- Turns the pointer of a round radio dial. A cord pulley drives it from behind.
- Distances run forwards from the cord's plane.
- Pulley: hub from -3.5 to 16, with a 6 mm bore from 5 to 16 and an M4 set screw at 9. The pointer is set to the tuning capacitor at assembly, so the pulley must lock at any angle.
- Bearing: a bush from 16.2 to 38.2, bore 6.00.
- Pointer: a brass hub 10 in diameter whose rear face sits at 46.2, tapped M4, 7.2 deep. It must sit square and tight.
- The dial plate has a 12 mm hole from 48.2 to 51.2.
- The cord pulls sideways with up to 5 N. The pointer must not creep forwards to the glass.
- Living-room air; 20,000 needed a year.

Loads are tiny here: 5 N x 16.2 mm bends a 5.95 shaft with about 4 MPa. What counts is true running and a pointer that can be set, so it is turned from free-cutting steel 11SMnPb30 and blackened.

The shaft stays round under the pulley. A flat would offer the screw only one angle; on the round, the pulley is locked wherever the pointer reads right.

It runs from -3.5, level with the back of the pulley, to a shoulder at 46.2. From there an M4 spigot 6 long enters the pointer's hub, which screws up tight against the shoulder. A relief 3 in diameter and 1.2 wide at the thread's root lets the hub seat fully.

A groove 5 in diameter at 38.2 takes a clip just in front of the bush. With the pulley's hub behind the bush, this holds the shaft to about a quarter of a millimetre endwise.

The part in FreeCAD (millimetres):

```python
"""Pointer shaft."""

import FreeCAD as App
import Part
from FreeCAD import Vector

POINTER_Y = 21
CAP_HUB_L = 7
CAP_THREAD = 4
RELIEF_D = 3
RELIEF_W = 1.2
APRON_Y = 46
SHAFT_D = 6
RUN_FIT = 0.05
END_PLAY = 0.2
BUSH_THREAD = 10
BUSH_BODY = 12
WHEEL_W = 7
HUB_L = 16
CHAMFER = 0.5
GROOVE_D = 5
GROOVE_W = 0.75
SPIGOT_L = 6
CORD_Y = APRON_Y + BUSH_BODY + END_PLAY + HUB_L
ARBOR_L, ARBOR_GROOVE = CORD_Y - POINTER_Y - CAP_HUB_L, CORD_Y - APRON_Y + BUSH_THREAD


def make_ring(outer, inner, thickness, z):
    base = Vector(0, 0, z)
    return Part.makeCylinder(outer / 2, thickness, base).cut(
        Part.makeCylinder(inner / 2, thickness, base)
    )


shaft = Part.makeCylinder(
    (SHAFT_D - RUN_FIT) / 2, ARBOR_L + WHEEL_W / 2, Vector(0, 0, -WHEEL_W / 2)
)
# the cap screws tight on the shoulder
spigot = Part.makeCylinder(CAP_THREAD / 2, SPIGOT_L, Vector(0, 0, ARBOR_L))
shaft = shaft.fuse(spigot)

ends = (-WHEEL_W / 2, ARBOR_L + SPIGOT_L)
end_edges = [
    e for e in shaft.Edges if any(abs(e.CenterOfMass.z - z) < 1e-4 for z in ends)
]
shaft = shaft.makeChamfer(CHAMFER, end_edges)

shaft = shaft.cut(make_ring(SHAFT_D, RELIEF_D, RELIEF_W, ARBOR_L))
shaft = shaft.cut(make_ring(SHAFT_D, GROOVE_D, GROOVE_W, ARBOR_GROOVE))

result = shaft.removeSplitter()
Part.show(result)
```
